- End fitting for the plungers of three syringe cylinders in a toy arm. Two plates make one fitting, and all six should be alike.
- Plunger: thumb disc 15 mm across and 1.4 mm thick, on a stem of two crossed 1 mm ribs. The plates lie on both faces of one rib. The plunger must stay undamaged.
- Pivot: a 2 mm steel pin or shaft, square to the plates and on the plunger's axis. On two cylinders it lies 4.5 mm beyond the middle of the disc. On the third it lies 11 mm beyond, because a turning plate there needs the space.
- Load: 20 N pushing, 12 N pulling. The fitting turns on its pivot.
- Closed by a child with a small screwdriver.
- Yearly need: 120,000.

Two pivot distances and one shape lead to a plate with two holes, at 4.5 and 11 mm from the disc. Whichever isn't the pivot takes an M2 screw that clamps the pair, with a 1 mm spacer between the plates as thick as the plunger's rib. The screw can then be tightened without bending the wood.

A T-shaped slot, 1.5 mm wide for the disc and 1.1 mm for the square rib, carries push and pull without touching the plunger with a tool. The body is 14 x 21 mm, which leaves 2.8 mm of wood at each end of the disc slot. A round nose, 10 mm wide, reaches 15 mm out and leaves 2.9 mm beyond the outer hole.

With 120,000 a year, one program for laser-cut 3 mm plywood is simple to run, and pupils have nothing to sort.

The model, in CadQuery:

```python
"""Block plate. One of a pair on the plunger's rib. The swing's pivot takes the outer hole, the boom's and the elbow's the inner."""

import cadquery as cq

T = 3.0
CORNER = 2
PIVOT_D = 2.2
DISC_D = 15
DISC_T = 1.4
RIB_T = 1
BLOCK_W, BLOCK_BACK, BLOCK_FRONT, NOSE_W, NOSE_L = 21, 7, 7, 10, 15
INNER_HOLE, OUTER_HOLE = 4.5, 11  # one takes the pivot, the other the screw
DISC_SLOT_W, DISC_SLOT_L, RIB_SLOT_W = DISC_T + 0.1, DISC_D + 0.4, RIB_T + 0.1
FROM_LEFT = (False, True, False)


def t_slot():
    """Takes the thumb disc, and the rib that stands square to the plate."""
    disc = cq.Workplane("XY").rect(DISC_SLOT_W, DISC_SLOT_L).extrude(T)
    rib = cq.Workplane("XY", origin=(-BLOCK_BACK, 0, 0)).box(BLOCK_BACK, RIB_SLOT_W, T, centered=FROM_LEFT)
    return disc.union(rib)


nose = cq.Workplane("XY").center(NOSE_L / 2, 0).slot2D(NOSE_L, NOSE_W).extrude(T)

plate = (
    cq.Workplane("XY", origin=(-BLOCK_BACK, 0, 0))
    .box(BLOCK_BACK + BLOCK_FRONT, BLOCK_W, T, centered=FROM_LEFT)
    .edges("|Z")
    .fillet(CORNER)
    .union(nose)
    .cut(t_slot())
    .faces(">Z")
    .workplane(origin=(0, 0, 0))
    .pushPoints([(INNER_HOLE, 0), (OUTER_HOLE, 0)])
    .hole(PIVOT_D)
)

result = plate
```
